Background: a carried card theatre hangs from this rail, which joins the heads of two upright panels and bears the handle. 300 are needed a year, for indoor use.

Datum: middle of the rail's upper face, which is flush with the panels; x along the rail.

- Panels: 405 mm wide, 30 mm apart.
- Dowels: four of 6 mm, from panel to panel, at x = ±48 and ±144 mm, 7.5 mm down.
- Handle: stands on the upper face, held from below by two 4 × 35 mm countersunk screws with 8 mm heads, at x = ±64 mm. At least 18 mm of each screw must enter it.
- Load: 100 N upward, shared by the two screws.
- Cards slide along beneath. The tallest reaches to 17 mm below the datum, and nothing may catch it.

Cards set the depth of this rail. At 15 mm it leaves 2 mm above the tallest card, and it still has 4.5 mm of wood above and below each dowel hole.

It is a plain strip of birch plywood, 405 × 30 × 15 mm, sawn to length and drilled in a jig. The long faces stay free of varnish, because they are glued to the panels.

The handle screws pass through 4.5 mm holes, so they draw the handle down without threading into the rail. Countersinks 8.5 mm wide take the heads just below the surface, clear of the cards. About 20 mm of each screw then stands above the rail for the handle. Each carries 50 N.

The screw holes lie 16 mm from the nearest dowels, which leaves almost 9 mm of wood between countersink and dowel hole.

The model, in FreeCAD:

```python
"""Top rail, drawn about its centre: the upper face, with the brief's datum, lies at z = 7.5."""

import FreeCAD as App
import Part
from FreeCAD import Vector

WIDTH = 405
SLOT, RAIL = 30, 15  # rail section; leaves a slot for 370 x 275 or 380 x 280 story cards
DOWEL_D = 6
DOWEL_X = [-144, -48, 48, 144]
HANDLE_CENTRES = 128
SCREW_HOLE = 4.5
SCREW_SINK = 8.5
HANDLE_X = [-HANDLE_CENTRES / 2, HANDLE_CENTRES / 2]

rail = Part.makeBox(WIDTH, SLOT, RAIL, Vector(-WIDTH / 2, -SLOT / 2, -RAIL / 2))

for x in DOWEL_X:
    rail = rail.cut(
        Part.makeCylinder(DOWEL_D / 2, SLOT, Vector(x, -SLOT / 2, 0), Vector(0, 1, 0))
    )

# screw holes, with 90 degree countersinks in the lower face
for x in HANDLE_X:
    bottom = Vector(x, 0, -RAIL / 2)
    rail = rail.cut(Part.makeCylinder(SCREW_HOLE / 2, RAIL, bottom))
    rail = rail.cut(Part.makeCone(SCREW_SINK / 2, 0, SCREW_SINK / 2, bottom))

result = rail
Part.show(result)
```
